A toy robot's hollow crest needs four stripes in a second colour, showing through four slots in its front, each 43.8 x 2.2 mm with round ends and centred 4.3, 7.9, 11.3 and 14.3 mm above the crest's lower edge. The crest's wall is 2 mm thick and nearly flat across the slots; measured from its front at the lower edge, the outside lies back by 0.4 mm at 4.5 mm up, 1.7 at 9, 4.4 at 13 and 7.7 at 16.1, and the inside can be reached only from below. Children will pick at the stripes and may pull with up to 70 N, none may come out, and the toy is cheap and made 50,000 times a year.

Four loose bars would mean four small pieces to glue, each of which could be pulled out through its slot. I join them on one carrier behind the wall, which is far larger than any slot, so a pull only draws it tighter. The piece is moulded in ABS, coloured right through.

The carrier is 1.55 mm thick and follows the crest's inside at 0.05 mm, which leaves room for a film of cement. It is at least 45.5 mm wide, save in its top millimetre, where the crest's rounding narrows it, and together with the bars it covers all four slots.

The bars are nominally 43.5 x 1.9 mm and taper toward the front. That gives the mould its draft and lets them find their slots. Each reaches 1.2 to 1.6 mm forward of the wall at its middle: enough to show as a rib, too little to grip well. Their fronts are bowed to a radius of 500 mm, and the front edges are rounded by 0.75 mm.

The part in FreeCAD (millimetres):

```python
"""Crest ribs. Four bars on one carrier, which lies against the crest's inside.

The crest's lower edge is at z = 224.5, and its front there at y = -29.4; the front looks to -y.
"""

import math
import FreeCAD as App
import Part
from FreeCAD import Vector

TRIM_WALL = 2  # of the crest
FAR = 150
CHEST_Y = -30.7
CREST = [(224.5, 34.5, 29.4, 16, 0, 7), (229, 34, 29, 15.5, 0, 7), (233.5, 33.2, 27.7, 13.5, 0, 6.5), (237.5, 31, 24, 11.5, -1, 5.5), (240.6, 27, 18.7, 9.5, -3, 5),
         (242.6, 21, 13.3, 7.8, -4.5, 4), (243.9, 13, 8, 5.5, -5.5, 3), (244.5, 4.5, 2.8, 2.3, -6, 2.2)]
CREST_Z = CREST[0][0]
BAR_Z, BAR_L, BAR_H, BAR_PROUD, BAR_BOW = (228.8, 232.4, 235.8, 238.8), 43.5, 1.9, 1.2, 500
CARRIER_BACK, CARRIER_END = TRIM_WALL + 1.6, -15.5  # the bars' carrier: its back under the crest's outside, and its last y


def tan(degrees):
    return math.tan(math.radians(degrees))


def block(y, z, w, h, length, draft):
    """A block that starts at y, w by h, and widens to the rear by the draft."""
    ends = []
    for at in (0, length):
        more = at * tan(draft)
        a, b = w / 2 + more, h / 2 + more
        corners = [(-a, -b), (a, -b), (a, b), (-a, b), (-a, -b)]
        ends.append(Part.makePolygon([Vector(cx, y + at, z + cz) for cx, cz in corners]))
    return Part.makeLoft(ends, True, True)


def slot(y, z, w, h):
    """The outline of a bar across the part, w by h overall, with round ends."""
    r = h / 2
    c = w / 2 - r
    return Part.Wire([
        Part.LineSegment(Vector(-c, y, z - r), Vector(c, y, z - r)).toShape(),
        Part.Arc(Vector(c, y, z - r), Vector(c + r, y, z), Vector(c, y, z + r)).toShape(),
        Part.LineSegment(Vector(c, y, z + r), Vector(-c, y, z + r)).toShape(),
        Part.Arc(Vector(-c, y, z + r), Vector(-c - r, y, z), Vector(-c, y, z - r)).toShape(),
    ])


def knots(points):
    steps = [math.dist(a, b) for a, b in zip(points, points[1:] + points[:1])]
    return [sum(steps[:k]) for k in range(len(steps) + 1)]


def loop(points, spacing):
    curve = Part.BSplineCurve()
    curve.interpolate(Points=[Vector(*p) for p in points], PeriodicFlag=True, Parameters=spacing)
    return Part.Wire([curve.toShape()])


def lofted(rings, ruled=False):
    spacing = knots(rings[0])
    return Part.makeLoft([loop(ring, spacing) for ring in rings], True, ruled, False, 8)


def oval(x, y, z, across, front, rear, square=2.0, count=16):
    """A level section: square 2 gives an ellipse, more a rounded box."""
    points = []
    for k in range(count):
        c, s = math.cos(2 * math.pi * (k / count + 0.25)), math.sin(2 * math.pi * (k / count + 0.25))
        r = (abs(c) ** square + abs(s) ** square) ** (-1 / square)
        points.append((x + across * r * c, y + (rear if s > 0 else front) * r * s, z))
    return points


def crest_body(more=0.0):
    """The crest's outside, grown by more; less than nothing gives the room inside it."""
    rings, widths = [], [(row[1], row[0]) for row in CREST]
    for k, (z, across, front, rear, y, square) in enumerate(CREST):
        (a, za), (b, zb) = widths[max(k - 1, 0)], widths[min(k + 1, len(CREST) - 1)]
        lean = math.atan2(a - b, zb - za)
        out = more * math.cos(lean)
        z = z + more * math.sin(lean) if k else z - abs(more)
        rings.append(oval(0, y, z, across + out, front + out, rear + out, square, count=40))
    return lofted(rings, ruled=more < 0)


carrier = crest_body(-TRIM_WALL - 0.05).common(
    block(CHEST_Y, (CREST_Z + 1.3 + BAR_Z[-1] + 1.3) / 2, BAR_L + 2, BAR_Z[-1] - CREST_Z, CARRIER_END - CHEST_Y, draft=1))

crest = crest_body()
ribs = carrier
for z in BAR_Z:
    # the crest's front at this height
    inside = Part.makeLine(Vector(0, -FAR, z - 0.4), Vector(0, 0, z - 0.4)).common(crest)
    middle = min(v.Y for v in inside.Vertexes) - BAR_PROUD
    ends = [slot(y, z, BAR_L + more, BAR_H + more) for y, more in ((CARRIER_END, 0.26), (middle - 0.5, -0.1))]
    bar = Part.makeLoft(ends, True, True)
    bar = bar.common(Part.makeCylinder(BAR_BOW, 4, Vector(0, middle + BAR_BOW, z - 2)))
    front = min(bar.Faces, key=lambda f: f.CenterOfMass.y)
    bar = bar.makeFillet(0.75, front.Edges)
    ribs = ribs.fuse(bar).removeSplitter()
ribs = ribs.cut(crest_body(-CARRIER_BACK))

result = ribs
Part.show(result)
```
